Design the finger-tightened piece that seals and holds a 3.2 mm waste tube in the PTFE top of a solvent canister cap, and lets the tube slide through when loosened. Measured down from the port's mouth, the port is tapped 1/4-28 UNF (pitch 0.907 mm) to 8.2 mm, continues at 5.5 mm diameter to 9.6, then narrows as a 40° included cone to a 3.4 mm passage at 12.5; above the mouth there is 12 mm of height. Fingers give up to 0.1 N m, the waste holds solvents, acids and alkalis at 5 to 40 °C, and 15,000 are needed a year.

PFA stands the chemicals and, unlike PTFE, can be injection moulded, which suits 15,000 threaded pieces a year. One hollow screw does both jobs, with its nose as the ferrule.

The nose is 36° against the 40° seat, so its 4.1 mm tip touches first, 11.5 mm down. The wall there is 0.4 mm, thin enough to close. The bore is 3.3 mm at the tip, and its 0.05 mm of slack a side is gone after 0.05 / tan 20° = 0.14 mm, a sixth of a turn. By a quarter turn the whole cone bears.

Six millimetres of thread are engaged at first touch; half a turn later the thread still ends 1.3 mm short of the tapped depth.

The bore widens upward by 0.5° a side to release its pin, and ends in a funnel for the tube. The head stands 7.5 mm proud. Its four flutes are 0.6 mm deep; at 0.8 they would undercut the split tool.

The model, in FreeCAD:

```python
"""Fitting. Hollow 1/4-28 UNF screw with an integral ferrule; z = 0 is the mouth of its port."""

import math
import FreeCAD as App
import Part
from FreeCAD import Vector

UNF_D = 6.35
UNF_DRILL = 5.5
TUBE_D = 3.2  # 1/8 inch capillary
SEAT_DEPTH = 9.6
SEAT_ANGLE = 40
FITTING_PROUD, HEAD_D, HEAD_H, HEAD_CHAMFER = 7.5, 6.8, 4.6, 0.4
FLUTES, FLUTE_R, FLUTE_DEPTH = 4, 1.8, 0.6
WAIST_D, WAIST_H, FUNNEL_D, FUNNEL_H = 5.4, 0.4, 4.2, 0.8
FERRULE_D, NOSE_D, NOSE_ANGLE = 5.4, 4.1, 36  # the thin tip closes first; after a quarter turn the whole cone bears
BORE_D, BORE_DRAFT = TUBE_D + 0.1, 0.5  # the tube slides through the loose fitting
THREAD_IN = 6  # engaged at first touch; when tight it still ends above the lead of the tap


def slope(angle):
    return math.tan(math.radians(angle))


NOSE_DEPTH = SEAT_DEPTH + (UNF_DRILL - NOSE_D) / 2 / slope(SEAT_ANGLE / 2)
NOSE_L = (FERRULE_D - NOSE_D) / 2 / slope(NOSE_ANGLE / 2)
HEAD_Z = FITTING_PROUD - HEAD_H
RUN_OUT = (UNF_D - WAIST_D) / 2
THREAD_OUT = HEAD_Z - WAIST_H - RUN_OUT

head_r, waist_r, throat_z = HEAD_D / 2, WAIST_D / 2, FITTING_PROUD - FUNNEL_H
throat_r = BORE_D / 2 + (NOSE_DEPTH + throat_z) * slope(BORE_DRAFT)
profile = [(BORE_D / 2, -NOSE_DEPTH), (NOSE_D / 2, -NOSE_DEPTH), (FERRULE_D / 2, NOSE_L - NOSE_DEPTH),
           (FERRULE_D / 2, -THREAD_IN - RUN_OUT), (UNF_D / 2, -THREAD_IN), (UNF_D / 2, THREAD_OUT),
           (waist_r, HEAD_Z - WAIST_H), (waist_r, HEAD_Z), (head_r, HEAD_Z + HEAD_CHAMFER),
           (head_r, FITTING_PROUD - HEAD_CHAMFER), (head_r - HEAD_CHAMFER, FITTING_PROUD),
           (FUNNEL_D / 2, FITTING_PROUD), (throat_r, throat_z)]
points = [Vector(r, 0, z) for r, z in profile]
fitting = Part.Face(Part.makePolygon(points + points[:1])).revolve(Vector(0, 0, 0), Vector(0, 0, 1), 360)

# the first flute takes away the seam of the head, then the part turns to put the flutes between the axes
flute = Part.makeCylinder(FLUTE_R, HEAD_H, Vector(head_r - FLUTE_DEPTH + FLUTE_R, 0, HEAD_Z))
for i in range(FLUTES):
    fitting = fitting.cut(flute.rotated(Vector(0, 0, 0), Vector(0, 0, 1), i * 360 / FLUTES))

result = fitting.rotated(Vector(0, 0, 0), Vector(0, 0, 1), 180 / FLUTES)
Part.show(result)
```
